Main plate of a robot tool changer's tool-side half. Sizes in mm, heights from the tool's face, angles from one side.
- Tool: 200 circle, every 30° from 15°; 10 mm dowels at 135° and 315°, M10 cap screws from above elsewhere, heads below 50.
- Locking ring 179.9 × 30, top at 51; twelve M10 × 30 screws from below on 162. A 129 collar passes through it down to 14.
- Bushings 32.05 × 25, bored 22 (one slotted to 23.4), radius 126, 45° and 225°, tops at 50.7; 11.9 kN each, across the diagonal.
- Sensor targets, radius 132, 135° and 315°: shank 6.03 × 8, head 11 × 3, tops at 50.7.
- Floor disc 124.5 × 1.52, held by a DIN 7993 ring for 125.
- Four sides, 120 out: tongues 87.4 wide, 15 thick, tops at 50, backs curved to 76.3 radius, 3.7 in at the middle; M6 6 in, 73 apart; 5 mm dowels 4.7 in, 56 apart. At 0° also two M5, 141 apart, at 15.5.
- Under 5 kg; 400 a year.

About 1.4 litres of metal must stay under 5 kg, so steel is out. I mill 7075-T6 plate from both sides and anodise it.

The ring's seat lies at 21. Its screw heads sink 10.5 from below, which leaves 10.5 of aluminium under the ring. Tool screws get pockets 11 deep, so their 10 mm heads stay below the top. The ledges follow the tongues' curved backs, which leaves 5 mm of wall to the nearest pockets.

The bushings stand on shoulders, over 24 mm holes through which they can be driven out. Their load is 11,900 / (32 × 22.8) = 16 MPa. The corners are cut at 143.5 from the centre, so only 1.5 mm stands outside each bushing, and as little towards the next bolt pocket. The load runs across the diagonal, away from both thin walls.

Outside a 224 mm pad and one diagonal rib the underside is relieved by 8.5, which saves about 0.3 kg. At the 0° side the dowel holes are 5.2, because the M5 screws pull that module against the flat.

The model, in FreeCAD:

```python
"""Body."""

import FreeCAD as App
import Part
from FreeCAD import Vector
from math import cos, hypot, radians, sin, sqrt, tan

CLEAR = {2.5: 2.7, 3: 3.4, 5: 5.5, 6: 6.6, 10: 11}
M6_HOLE = (6, 1, 13, 16)
M5_HOLE = (5, 0.8, 10.5, 13)
FLATS, CORNERS, HEIGHT, CORNER_R = 240, 287, 50, 3
EDGE = 0.5
STEP, RIB = 8.5, 19  # the underside is relieved round a pad and one diagonal rib
PAD_D = 224  # tool face
CHAMBER_D, CHAMBER_Z, CHAMBER_CONE = 134, 12.5, 6  # room for the master's ball collar
BORE_D, BORE_LEAD = 125, 2
LIP_D, LIP_Z = 119, 2.2  # carries the floor cover
BOLT_CIRCLE = 200
POCKET_W, POCKET_DEPTH = 17, 11
BUSH_ANGLE, TARGET_ANGLE = 45, 135
BOLT_ANGLES = [a for a in range(15, 360, 30) if a % 180 != TARGET_ANGLE]
TOOL_DOWEL_D, TOOL_DOWEL_DEPTH = 10, 14  # H7, for the tool's ISO 8734 dowels
RACE_D, RACE_PROUD = 180, 1
RACE_H = 30
RACE_Z = HEIGHT + RACE_PROUD - RACE_H
RACE_CIRCLE = 162
RACE_SCREWS = 12
RACE_CBORE, RACE_CBORE_DEPTH = 17, 10.5
BUSH_CIRCLE, BUSH_D, BUSH_PROUD = 252, 32, 0.7
BUSH_H = 25
BUSH_DRAIN = 24
TARGET_CIRCLE = 264
TARGET_SEAT = 12.5
TARGET_SUNK = 2.3
TARGET_SHANK, TARGET_LENGTH = 6, 8
FLOOR_T = 1.52
RING_WIRE = 3.2
RING_PLAY = 0.3
RING_Z = LIP_Z + FLOOR_T
RING_GROOVE, RING_SLOT = BORE_D + RING_WIRE, 3.6  # DIN 7993's diameter and width, cut square: the flat roof locks the ring
LEDGE_W = 88
LEDGE_R = 76
LEDGE_APEX = 4
LEDGE_CORNER = 3.3
LEDGE_DEPTH = 15
LEDGE_SCREWS = [(-6, y) for y in (-36.5, 36.5)]
LEDGE_DOWELS = [(-4.7, y) for y in (-28, 28)]
DOWEL_SLIP = 5.03
DOWEL_DEPTH = 10
DOWEL_FLOAT = 5.2  # in the ledge at 0 degrees: the module there, a spacer, is screwed against the body's flat, which alone sets its offset
SPACER_SCREWS = [(y, -34.5) for y in (-70.5, 70.5)]

X, Y, Z = Vector(1, 0, 0), Vector(0, 1, 0), Vector(0, 0, 1)


def polar(radius, angle):
    return radius * cos(radians(angle)), radius * sin(radians(angle))


def circle_of(d, count, start=0):
    return [polar(d / 2, start + 360 * i / count) for i in range(count)]


def at_height(shape, points, z):
    """Copies of a shape at the points."""
    return [shape.translated(Vector(x, y, z)) for x, y in points]


RACE_HOLES = circle_of(RACE_CIRCLE, RACE_SCREWS)
BOLT_HOLES = [polar(BOLT_CIRCLE / 2, a) for a in BOLT_ANGLES]
TOOL_DOWELS = circle_of(BOLT_CIRCLE, 2, TARGET_ANGLE)
BUSHES = circle_of(BUSH_CIRCLE, 2, BUSH_ANGLE)
TARGETS = circle_of(TARGET_CIRCLE, 2, TARGET_ANGLE)
LEDGE_ANGLES = (0, 90, 180, 270)
LEDGES = [App.Placement(Vector(), App.Rotation(Z, a)) * App.Placement(Vector(FLATS / 2, 0, HEIGHT), App.Rotation())
          for a in LEDGE_ANGLES]


def turned(*profile):
    """A solid of revolution from (diameter, z) corners."""
    points = [Vector(d / 2, 0, z) for d, z in profile]
    return Part.Face(Part.makePolygon(points + points[:1])).revolve(Vector(), Z, 360)


def drilled(d, depth):
    """A blind hole down from z = 0, with the point of a 140 degree drill."""
    return turned((0, 0), (d, 0), (d, -depth), (0, -depth - d / 2 * tan(radians(20))))


def tapped(d, pitch, length, depth):
    """A blind hole with its thread at the major diameter."""
    core = d - pitch
    return turned((0, 0), (d, 0), (d, -length), (core, -length), (core, -depth),
                  (0, -depth - core / 2 * tan(radians(20))))


def block(length, width, height):
    """A box centred on the z axis, up from z = 0."""
    return Part.makeBox(length, width, height, Vector(-length / 2, -width / 2, 0))


def upright_edges(shape):
    return [e for e in shape.Edges if e.BoundBox.ZLength > 1]


def body_block():
    outline = block(FLATS, FLATS, HEIGHT).common(block(CORNERS, CORNERS, HEIGHT).rotated(Vector(), Z, 45))
    return outline.makeFillet(CORNER_R, upright_edges(outline))


def tool_pad():
    pad = Part.makeCylinder(PAD_D / 2, STEP).fuse(block(CORNERS + 20, RIB, STEP)).removeSplitter()
    corners = [e for e in upright_edges(pad) if hypot(e.CenterOfMass.x, e.CenterOfMass.y) < PAD_D / 2 + 1]
    return pad.makeFillet(10, corners).rotated(Vector(), Z, TARGET_ANGLE)


def ledge_pocket(reach=10):
    """The ledge's pocket, down from z = 0."""
    y = LEDGE_W / 2
    x = sqrt(LEDGE_R**2 - y**2) - LEDGE_APEX - LEDGE_R
    arc = Part.Arc(Vector(x, -y, 0), Vector(-LEDGE_APEX, 0, 0), Vector(x, y, 0)).toShape()
    sides = Part.makePolygon([Vector(x, y, 0), Vector(reach, y, 0), Vector(reach, -y, 0), Vector(x, -y, 0)])
    pocket = Part.Face(Part.Wire([arc, *sides.Edges])).extrude(Vector(0, 0, -LEDGE_DEPTH))
    return pocket.makeFillet(LEDGE_CORNER, [e for e in upright_edges(pocket) if e.CenterOfMass.x < 0])


def bolt_pocket():
    """A round-ended pocket, down from z = 0 and open to the race's seat."""
    x, r = BOLT_CIRCLE / 2, POCKET_W / 2
    arc = Part.Arc(Vector(x, -r, 0), Vector(x + r, 0, 0), Vector(x, r, 0)).toShape()
    sides = Part.makePolygon([Vector(x, r, 0), Vector(x - POCKET_W, r, 0), Vector(x - POCKET_W, -r, 0), Vector(x, -r, 0)])
    return Part.Face(Part.Wire([arc, *sides.Edges])).extrude(Vector(0, 0, -POCKET_DEPTH))


def ledge_holes(dowel_hole):
    """The two M6 threads and two dowel holes in a ledge's floor."""
    return Part.makeCompound(at_height(tapped(*M6_HOLE), LEDGE_SCREWS, -LEDGE_DEPTH)
                             + at_height(drilled(dowel_hole, DOWEL_DEPTH), LEDGE_DOWELS, -LEDGE_DEPTH))


body = body_block()
body = body.cut([ledge_pocket().transformed(ledge.toMatrix()) for ledge in LEDGES]).removeSplitter()
body = body.makeChamfer(EDGE, [e for e in body.Edges if e.BoundBox.ZMin > HEIGHT - EDGE])

body = body.cut(block(CORNERS, CORNERS, STEP).cut(tool_pad()))

low, high = RING_Z - RING_PLAY, RING_Z - RING_PLAY + RING_SLOT
body = body.cut(turned(
    (0, 0), (LIP_D, 0), (LIP_D, LIP_Z), (BORE_D, LIP_Z), (BORE_D, low), (RING_GROOVE, low), (RING_GROOVE, high),
    (BORE_D, high), (BORE_D, CHAMBER_Z - BORE_LEAD), (BORE_D + 2 * BORE_LEAD, CHAMBER_Z),
    (CHAMBER_D, CHAMBER_Z), (CHAMBER_D, RACE_Z - CHAMBER_CONE), (CHAMBER_D + 2 * CHAMBER_CONE, RACE_Z),
    (RACE_D, RACE_Z), (RACE_D, HEIGHT), (0, HEIGHT)))

pocket = bolt_pocket().translated(Vector(0, 0, HEIGHT))
body = body.cut([pocket.rotated(Vector(), Z, a) for a in BOLT_ANGLES])
body = body.cut(at_height(Part.makeCylinder(CLEAR[10] / 2, HEIGHT), BOLT_HOLES + RACE_HOLES, 0))
body = body.cut(at_height(Part.makeCylinder(RACE_CBORE / 2, RACE_CBORE_DEPTH), RACE_HOLES, 0))

tool_dowel = drilled(TOOL_DOWEL_D, TOOL_DOWEL_DEPTH).rotated(Vector(), X, 180)
body = body.cut(at_height(tool_dowel, TOOL_DOWELS, 0))

bush_depth = BUSH_H - BUSH_PROUD
bush = turned((0, 0), (BUSH_D, 0), (BUSH_D, -bush_depth), (BUSH_DRAIN, -bush_depth), (BUSH_DRAIN, -HEIGHT), (0, -HEIGHT))
body = body.cut(at_height(bush, BUSHES, HEIGHT))

body = body.cut(at_height(Part.makeCylinder(TARGET_SEAT / 2, TARGET_SUNK), TARGETS, HEIGHT - TARGET_SUNK))
body = body.cut(at_height(drilled(TARGET_SHANK, TARGET_SUNK + TARGET_LENGTH + 2), TARGETS, HEIGHT))

body = body.cut(ledge_holes(DOWEL_FLOAT).transformed(LEDGES[0].toMatrix()))
for ledge in LEDGES[1:]:
    body = body.cut(ledge_holes(DOWEL_SLIP).transformed(ledge.toMatrix()))

for y, z in SPACER_SCREWS:
    place = LEDGES[0] * App.Placement(Vector(0, y, z), App.Rotation(Y, 90))
    body = body.cut(tapped(*M5_HOLE).transformed(place.toMatrix()))

result = body.removeSplitter()
Part.show(result)
```
